The lower case of an exchangeable heating unit, at most 4 kg and 2,400 a year, docks by hand on a steel deck. From the unit's centre on the deck (y toward the connector, z up), four guide screws stand at (±80, 36) and (±80, −52) when docked, with 5 mm shoulders 2 mm high under 9 mm heads; the unit slides 30 mm outward, stops on a 7 mm screw head at (68, 0) and lifts off. A fan with a 116 mm bore below the centre blows into fins that run along x; a board at z 54.4 is screwed from below at (±80, −77) and (±80, 69); above it a hinge's foot, 91 mm wide, starts at z 75 with its back at y −86; a 28 x 5 mm plug leaves toward the connector at z 48.6; and a handle, its arms 196 mm apart, pivots on M4 screws with 5 mm shoulders at y −78, z 40 with 250 N, and clicks on the ball of an M5 plunger 24 mm below one pivot.

Sliding, lifting off, air flow and the handle's pull shape this case. It is laser-cut and bent from 1.5 mm DC01 steel and powder-coated, which needs no mould.

- Four keyholes are 5.5 mm wide for the shoulders and open to 13 mm, where the 9 mm heads pass. A 9 mm slot ends on the stop screw after 30 mm.
- The floor has a 116 mm hole for the fan. Flanges 10 mm high along its sides restore stiffness; above them the sides are open, so air leaves along the fins.
- The rear wall turns 18 mm round each flank to carry the pivots. Each takes 125 N: 125 / (4 x 1.5) = 21 MPa in bearing. At 192 mm wide, the case leaves 2 mm a side for washers. The pivot holes are cut at 4.3 mm, because 4 mm would leave the M4 screws no clearance and the powder coat narrows them further: 0.08 mm of it all round leaves 4.14 mm. The 5 mm shoulders still cover them.
- Four tabs take the board's screws. The screwdriver passes 8 mm holes at the rear and the wide ends of two keyholes at the front.
- A 38 mm notch clears the plug.

The model, in build123d:

```python
"""Housing. The origin lies 85 mm below the deck, under the unit's centre, so z is 85 more here than in the brief."""

import math
from build123d import *

DECK_Z = 85
THIN = 1.5
PIVOT_BORE = 4.3  # lets the M4 screws through after powder coating
CLINCH_M5 = 6.4


def pair(a, b):
    return [(-a, b), (a, b)]


FAN_BORE = 116
BACK = -88
FRONT = 80
CASE_W = 96
DOCK_TRAVEL, GUIDES, DOCK_STOP = 30, pair(80, 36) + pair(80, -52), (68, 0)
FRAME_SCREWS = pair(80, -77) + pair(80, 69)
HANDLE_AT = (-78, 125)
PIN_D = 5
DETENT_R = 24
DETENT_AT = (HANDLE_AT[0], HANDLE_AT[1] - DETENT_R)
BOARD_Z = 139.4
CUT = Mode.SUBTRACT
STANDING = (Align.CENTER, Align.CENTER, Align.MIN)


def at_x(x):
    """Sketch plane in y and z; it extrudes toward +x."""
    return Plane.YZ.offset(x)


def at_y(y):
    """Sketch plane in x and z; it extrudes toward -y."""
    return Plane.XZ.offset(-y)


def at_z(z):
    return Plane.XY.offset(z)


def mirrored(half):
    """A symmetric run of points from its right half."""
    return [(-a, b) for a, b in reversed(half)] + half


def pad(plane, size, depth, at=((0, 0),), r=0, taper=0, both=False, mode=Mode.ADD):
    """Sketches rectangles, with corners of radius r, and extrudes them."""
    with BuildSketch(plane) as sketch:
        with Locations(*at):
            if 2 * r == min(size):
                SlotOverall(max(size), min(size), rotation=90 * (size[1] > size[0]))
            elif r:
                RectangleRounded(*size, r)
            else:
                Rectangle(*size)
    extrude(sketch.sketch, depth, dir=plane.z_dir, taper=taper, both=both, mode=mode)


def span(plane, u, v, depth, **more):
    """A pad from u[0] to u[1] and from v[0] to v[1]."""
    pad(plane, (u[1] - u[0], v[1] - v[0]), depth, [(sum(u) / 2, sum(v) / 2)], **more)


def posts(plane, points, d, depth, taper=0, mode=Mode.ADD):
    """Round bosses that stand on a plane and narrow away from it."""
    tip = d / 2 - abs(depth) * math.tan(math.radians(taper))
    with Locations(*[plane.location * Pos(*p) * Rot(180 * (depth < 0), 0, 0) for p in points]):
        if taper:
            Cone(d / 2, tip, abs(depth), align=STANDING, mode=mode)
        else:
            Cylinder(d / 2, abs(depth), align=STANDING, mode=mode)


def holes(plane, points, d, depth, taper=0):
    posts(plane, points, d, depth, taper, CUT)


def bent(plane, middle, t, width, radius=None, both=False):
    """Sheet of thickness t, bent along its middle line with an inside radius of t."""
    with BuildSketch(plane) as section:
        with BuildLine():
            path = FilletPolyline(*middle, radius=(radius or t) + t / 2, mode=Mode.PRIVATE)
            faces = [path.wire().offset_2d(t / 2, side=side, closed=False) for side in (Side.LEFT, Side.RIGHT)]
            add(faces)
            for end in (middle[0], middle[-1]):
                Line(*[face.vertices().sort_by_distance(end)[0] for face in faces])
        make_face()
    extrude(section.sketch, width, dir=plane.z_dir, both=both)


back, front, floor, top, flat = BACK + THIN / 2, FRONT - THIN / 2, DECK_Z + THIN / 2, BOARD_Z - THIN / 2, CASE_W - 5
under = at_z(DECK_Z)
with BuildPart() as housing:
    bent(at_x(0), [(back + 17, top), (back, top), (back, floor), (front, floor), (front, top), (front - 17, top)], THIN, flat, both=True)
    pad(at_z(BOARD_Z - 4.5), (138, 200), 5, mode=CUT)  # leaves four tabs
    span(at_y(BACK), (-67, 67), (130, BOARD_Z), -THIN)
    span(at_y(BACK), (-46, 46), (130, 162.5), -THIN, r=1.5)  # stands behind the hinge's foot
    span(at_y(FRONT), (-19, 19), (128, BOARD_Z), THIN, mode=CUT)
    bent(at_z(91), mirrored([(CASE_W - THIN / 2, back), (CASE_W - THIN / 2, BACK + 18)]), THIN, 43)
    bent(at_y(72), mirrored([(CASE_W - THIN / 2, floor), (CASE_W - THIN / 2, DECK_Z + 10)]), THIN, 138)  # flanges stiffen the floor
    holes(at_x(-CASE_W), [HANDLE_AT], PIVOT_BORE, 2 * CASE_W)
    holes(at_x(CASE_W), [DETENT_AT], CLINCH_M5, -THIN)
    holes(at_z(BOARD_Z), FRAME_SCREWS, 3.8, -THIN)
    holes(under, [(0, 0)], FAN_BORE, THIN)
    holes(under, FRAME_SCREWS[:2], 8, THIN)  # for the screwdriver
    pad(under, (120, 11), THIN, [(0, -74)], r=3, mode=CUT)  # exhaust past the deck's edge, which lies at y -67
    pad(under, (5.5, DOCK_TRAVEL + PIN_D), THIN, [(x, y + DOCK_TRAVEL / 2) for x, y in GUIDES], r=2.75, mode=CUT)  # keyholes
    pad(under, (13, 20), THIN, [(x, y + DOCK_TRAVEL - 2) for x, y in GUIDES], r=6.5, mode=CUT)  # free the heads over the last 7.5 mm before the stop
    pad(under, (9, DOCK_TRAVEL + 9), THIN, [(DOCK_STOP[0], DOCK_STOP[1] + DOCK_TRAVEL / 2 - 1)], r=4.5, mode=CUT)  # ends on the stop screw's head

result = housing.part
```
